Required: the end piece that joins a drone's fixed axle tube to its wheel bearings. Two per vehicle, 20 a year.

On one side is the tube, 10 mm outside, with a reamed seat 8.2 mm in diameter and 15 mm deep. The joint there is permanent. On the other side are two ball bearings, 10 x 19 x 5 mm, whose outer rings are held 1 mm apart in the wheel's hub. Their inner rings measure 12.9 mm outside and stand still; the outer rings turn. The first bearing's inner face must sit 2.5 mm from the tube's end.

A flat washer, 12.4 mm across and 1.6 mm thick, and an M3 x 6 screw at the outer end keep the wheel on. However hard that screw is tightened, the bearings must not be squeezed. The worst load is a knock on the wheel's rim, which bends the piece with 2.5 N m.

All features are round and share one axis, so the piece is turned, from 7075. The spigot's root is the weakest section: 2500 N mm / 52 mm³ = 48 MPa, far below the alloy's strength.

- **Spigot:** 8.1 mm in diameter and 14 mm long. In the 8.2 mm seat that leaves 0.05 mm for epoxy all round, and its end does not bottom.
- **Collar:** 2.5 mm long to place the bearing, and 12.4 mm across, so it touches only the 12.9 mm inner ring.
- **Journal:** 9.99 mm in diameter. The inner rings stand still, so they can be a sliding fit and the wheel comes off by hand.

Two bearings and the gap take 11 mm. The journal is 11.15 mm long, so the washer seats on its end face and leaves 0.15 mm of play. The screw's force then goes into the journal and never through the balls.

The M3 thread is 7 mm deep in a 9.5 mm drilling. Both ends have 0.3 mm chamfers.

The model, in build123d:

```python
"""Stub axle. The bearings' shoulder lies on z = 0."""

from build123d import *

M3 = 3
LEAD_IN = 0.3
BEARING_BORE = 10
BEARING_W = 5
JOURNAL_D = BEARING_BORE - 0.01
LAND_W = 1
HUB_W = 2 * BEARING_W + LAND_W
COLLAR_D, COLLAR_L = 12.4, 2.5  # bears on the inner ring only
END_PLAY = 0.15  # the end washer seats on the journal, so that its screw never loads the balls
JOURNAL_L = HUB_W + END_PLAY
STUB_SEAT = 8.2
STUB_D, STUB_L, STUB_THREAD, STUB_DRILLED = STUB_SEAT - 0.1, 14, 7, 9.5  # bonded in with epoxy
UP = (Align.CENTER, Align.CENTER, Align.MIN)

with BuildPart() as stub:
    with Locations((0, 0, -COLLAR_L - STUB_L)):
        Cylinder(STUB_D / 2, STUB_L, align=UP)
    with Locations((0, 0, -COLLAR_L)):
        Cylinder(COLLAR_D / 2, COLLAR_L, align=UP)
    Cylinder(JOURNAL_D / 2, JOURNAL_L, align=UP)  # seat of two 6800 bearings
    ends = stub.edges().filter_by(GeomType.CIRCLE).group_by(Axis.Z)
    chamfer(ends[0] + ends[-1], LEAD_IN)
    with Locations((0, 0, JOURNAL_L)):
        Hole(M3 / 2, STUB_THREAD)
        Hole((M3 - 0.5) / 2, STUB_DRILLED)

result = stub.part
```
